Each 10 kV terminal of an outdoor transformer needs an insulating body that carries a 12 mm rod through the earthed cover. Heights are from the cover's top.
- Cover hole 74. A gasket, 71 inside and 94 outside, fills 0 to 4.5.
- Three clamps press down at height 26, from radius 40 outward. Their studs reach 55 high at radius 61.5.
- The rod carries a hexagon, 24 across flats, from 140 to 148, with a 2 mm pad above. It must not turn when nuts are tightened.
- Below the hexagon the rod wears a sleeve and a centring piece 31.2 across. Nuts start at -45.
- On top, a cap with a 37 mm bore reaches down to 178. Its rod seal, 22 across, sits at 184.
- Side pull: 500 N at 214.
- 75 kV impulse; creepage at least 240 mm; rain.
- 1,800 a year.

Rain, 75 kV and a sideways cable pull point to glazed porcelain. It is turned while still unfired, which suits a round body with deep sheds.

A 70 mm tail enters the 74 mm hole and ends at -40, above the nuts. The 96 mm flange takes the gasket below and the clamps above. The 61 mm trunk leaves the clamps room.

Three sheds of 112 mm, hollowed 3 mm underneath so that water drips off, bring the creepage to about 300 mm. The lowest starts at 74, clear of the studs.

The 32 mm bore passes the centring piece and stops at a shoulder at 150, against the pad. Two flats 25 mm apart, cut before firing, keep the hexagon from turning.

The 34 mm neck is the most stressed section: 500 N × 40 mm / 3,750 mm³ = 5.3 MPa, low for porcelain.

The model, in FreeCAD:

```python
"""HV porcelain. The sheds are hollowed underneath, so that rain drips off their edges."""

import math

import FreeCAD as App
import Part
from FreeCAD import Vector

FOOT_SET = 4.5
HV_STEM = 12
HV_TAIL_D, HV_TAIL_L, HV_BORE, HV_SHOULDER_Z, SHED_DRIP = 70, 40, 32, 150, 3
HV_FLANGE_D, HV_FLANGE_Z, HV_TRUNK_D = 96, 26, 61
SHEDS, SHED_D, SHED_Z, SHED_PITCH, SHED_EDGE, SHED_RISE = 3, 112, 78, 38, 8, 10
HV_NECK_D, HV_NECK_Z, HV_HEAD_Z = 34, 174, 184
HV_KEY_AF = 25
HV_KEY_H = 12


def outline(*corners):
    """A closed outline through (u, v), or (u, v, radius) where the corner is rounded."""
    points = [Vector(corner[0], 0, corner[1]) for corner in corners]
    bends = []  # per corner: the point itself, or the start, middle and end of its arc
    for i, corner in enumerate(corners):
        point = points[i]
        if len(corner) == 2:
            bends.append([point])
            continue
        radius = corner[2]
        back = (points[i - 1] - point).normalize()
        ahead = (points[(i + 1) % len(points)] - point).normalize()
        half = back.getAngle(ahead) / 2
        inward = (back + ahead).normalize()
        reach = radius / math.tan(half)
        bends.append([point + back * reach,
                      point + inward * (radius / math.sin(half) - radius),
                      point + ahead * reach])
    edges = []
    for i, bend in enumerate(bends):
        edges.append(Part.LineSegment(bends[i - 1][-1], bend[0]).toShape())
        if len(bend) == 3:
            edges.append(Part.Arc(*bend).toShape())
    return Part.Face(Part.Wire(edges))


trunk, shed, stem = HV_TRUNK_D / 2, SHED_D / 2, HV_STEM / 2 + 1
sheds = []
for k in range(SHEDS):
    under = SHED_Z + k * SHED_PITCH - SHED_EDGE / 2
    sheds += [(trunk, under + SHED_DRIP, 4), (shed, under, 3.5), (shed, under + SHED_EDGE, 5), (trunk, under + SHED_EDGE + SHED_RISE, 6)]

porcelain = outline((HV_BORE / 2, -HV_TAIL_L, 2), (HV_TAIL_D / 2, -HV_TAIL_L, 6), (HV_TAIL_D / 2, FOOT_SET), (HV_FLANGE_D / 2, FOOT_SET, 2),
                    (HV_FLANGE_D / 2, HV_FLANGE_Z, 2), (trunk, HV_FLANGE_Z, 5), *sheds[:-1],
                    (HV_NECK_D / 2, HV_NECK_Z, 4), (HV_NECK_D / 2, HV_HEAD_Z, 2), (stem, HV_HEAD_Z), (stem, HV_SHOULDER_Z),
                    (HV_BORE / 2, HV_SHOULDER_Z, 2)).revolve(Vector(0, 0, 0), Vector(0, 0, 1), 360)

# two flats hold the rod's collar while its nuts are tightened
key_z = HV_SHOULDER_Z - HV_KEY_H
flats = Part.makeCylinder(HV_BORE / 2 + 1, HV_KEY_H, Vector(0, 0, key_z))
flats = flats.cut(Part.makeBox(HV_TRUNK_D, HV_KEY_AF, HV_KEY_H, Vector(-HV_TRUNK_D / 2, -HV_KEY_AF / 2, key_z)))

result = porcelain.fuse(flats).removeSplitter()
Part.show(result)
```
